Three Hall latches and a thermistor on a circuit board, under 5 g together, must be held on the fixed 25.4 mm shaft collar of a 16-pole drum motor and timed to its core, near 48 V joints and a winding rated for 155 °C. Heights are from the core's end face, radii from the shaft's axis, angles anticlockwise, seen from the board, from the middle latch for board and latches, and from the middle of the tooth behind it for all else: board underside at 12 mm, its 2.6 mm holes at radius 19.5 mm, ±60°; latches, 4.1 x 1.5 mm, at radius 24.7 mm, 0° and ±30°; 3.4 mm thermistor at radius 19 mm, 30°, reaching into end turns that fill radius 14 to 23.6 mm, 5.5 mm high. Slot mouths 2.4 mm wide open at ±15° outside radius 24.4 mm, magnets spin at radius 26.5 mm, in three rows so skewed that the one round the latches sits 2.5° anticlockwise of the rotor's mean, and phase joints need the room beyond ±90° outside radius 15 mm; 10,000 are needed yearly.

The latches need fixed angles and a fixed height, so the carrier takes both from the core. Injection moulding puts every locating feature in one piece. Glass-filled PBT insulates and stays stiff beside the winding; the V0 grade resists burning near the joints.

A full ring, 6 mm long, is glued round the collar with 0.2 mm of play. The plate spans only 144°, which leaves the phase joints free. Four posts stand on the core and set the board's height. Being 1.8 mm thick, they clear the end turns by 0.3 mm and the magnets by 0.8 mm. The latches sit in 4.2 mm gaps between them.

Two pegs, 2.3 mm wide, enter the slot mouths. Their 0.1 mm of play at radius 25 mm is ±0.11°, or ±0.9° electrical with eight pole pairs. The magnet row that the latches read sits 2.5° anticlockwise of the rotor's mean. Latches centred on the teeth would thus signal about 20° electrical out, which would cost some 6% of the torque (cos 20° = 0.94). So the pegs stand at -17.5° and 12.5° from the middle latch, and the carrier sits 2.5° further anticlockwise on the core. The thermistor's hole is at 27.5° from the middle latch, which keeps the thermistor in its place in the winding; the board's designer is asked to put its two holes at 27.5° too. Two 5.4 mm bosses take tapping screws, and a 4.4 mm hole passes the thermistor. Walls and pegs draft 0.75° and need no slides.

CAD program (build123d, mm):

```python
"""Sensor carrier. The board lies on z = 0. Below it, posts hold the latches between them, stand on the core and peg into two slot mouths."""

import math
from build123d import *

CARRIER_PLAY = 0.2
PEG_PLAY = 0.1
NTC_PLAY = 1
SLOTS = 12
SKEW = 2.5  # the magnet row round the latches sits this far anticlockwise of the rotor's mean, so the latches stand as far past the teeth
CORE_Z = 70
TIP_R = 24.4
SLOT_MOUTH = 2.4
WIRE_R = 19
COLLAR_D = 25.4
SENSOR_ARC = 144
BOARD_Z = 58
CARRIER_D, CARRIER_L, CARRIER_WALL, POST_ARC, PEG_T, PEG_L, DRAFT = 51.4, 6, 1.8, 90, 1.1, 2.5, 0.75
SCREW_R = 19.5
SCREW_TURN = 60
BOSS_D = 5.4
PILOT_D = 1.7
SCREWS = [Rot(Z=turn) * Pos(SCREW_R) for turn in (SCREW_TURN, -SCREW_TURN)]
HALL_R, HALL_TURNS = 24.7, [n * 360 / SLOTS for n in (-1, 0, 1)]  # before three teeth in a row, one of each phase
HALL_BODY = (1.5, 4.1, 3)
HALLS = [Rot(Z=turn) * Pos(HALL_R) for turn in HALL_TURNS]
NTC_TURN = 30 - SKEW  # in line with a tooth
NTC_D = 3.4
NTC = Rot(Z=NTC_TURN) * Pos(WIRE_R)
ON_Z = (Align.CENTER, Align.CENTER, Align.MIN)
ON_X = (Align.MIN, Align.CENTER)


def boss(d, start, end, mode=Mode.ADD):
    with Locations((0, 0, start)):
        Cylinder(d / 2, end - start, align=ON_Z, mode=mode)


def bore(d, start, end):
    boss(d, start, end, Mode.SUBTRACT)


def sector(inside, outside, arc):
    """Part of a ring, symmetric about x."""
    with BuildSketch(mode=Mode.PRIVATE) as ring:
        Circle(outside / 2)
        Circle(inside / 2, mode=Mode.SUBTRACT)
        reach = outside * math.tan(math.radians(arc / 2))
        Polygon((0, 0), (outside, -reach), (outside, reach), align=None, mode=Mode.INTERSECT)
    return ring.sketch


parting, core = Plane.XY.offset(CARRIER_WALL - CARRIER_L), Plane.XY.offset(BOARD_Z - CORE_Z)
hub_r, bore_r, pocket = COLLAR_D / 2 + CARRIER_WALL, (COLLAR_D + CARRIER_PLAY) / 2, HALL_BODY[1] + PEG_PLAY
with BuildPart() as carrier:
    with BuildSketch(parting):
        add(sector(COLLAR_D, CARRIER_D, SENSOR_ARC))
        Circle(hub_r)
        Circle(bore_r, mode=Mode.SUBTRACT)
        with Locations(NTC):
            Circle((NTC_D + NTC_PLAY) / 2, mode=Mode.SUBTRACT)
    extrude(amount=-CARRIER_WALL)
    with BuildSketch(parting):
        add(sector(CARRIER_D - 2 * CARRIER_WALL, CARRIER_D, POST_ARC))
    extrude(amount=core.origin.Z - parting.origin.Z)
    with BuildSketch(), Locations(*HALLS), Locations((-HALL_BODY[0] / 2 - CARRIER_PLAY, 0)):
        Rectangle(pocket, pocket, align=ON_X)
    extrude(amount=core.origin.Z, mode=Mode.SUBTRACT)
    draft(faces().filter_by(Plane.XY, reverse=True), parting, -DRAFT)
    height = CARRIER_L - CARRIER_WALL
    lean = height * math.tan(math.radians(DRAFT))
    with Locations(parting):
        Cone(hub_r, hub_r - lean, height, align=ON_Z)
        Cone(bore_r, bore_r + lean, height, align=ON_Z, mode=Mode.SUBTRACT)
        with Locations(*SCREWS):
            Cone(BOSS_D / 2, BOSS_D / 2 - lean, height, align=ON_Z)
    with Locations(*SCREWS):
        bore(PILOT_D, -CARRIER_L, 0)
    with BuildSketch(core), PolarLocations(TIP_R + PEG_T / 2, 2, -180 / SLOTS - SKEW, 720 / SLOTS):
        Rectangle(PEG_T, SLOT_MOUTH - PEG_PLAY)
    extrude(amount=-PEG_L, taper=DRAFT)

result = carrier.part
```
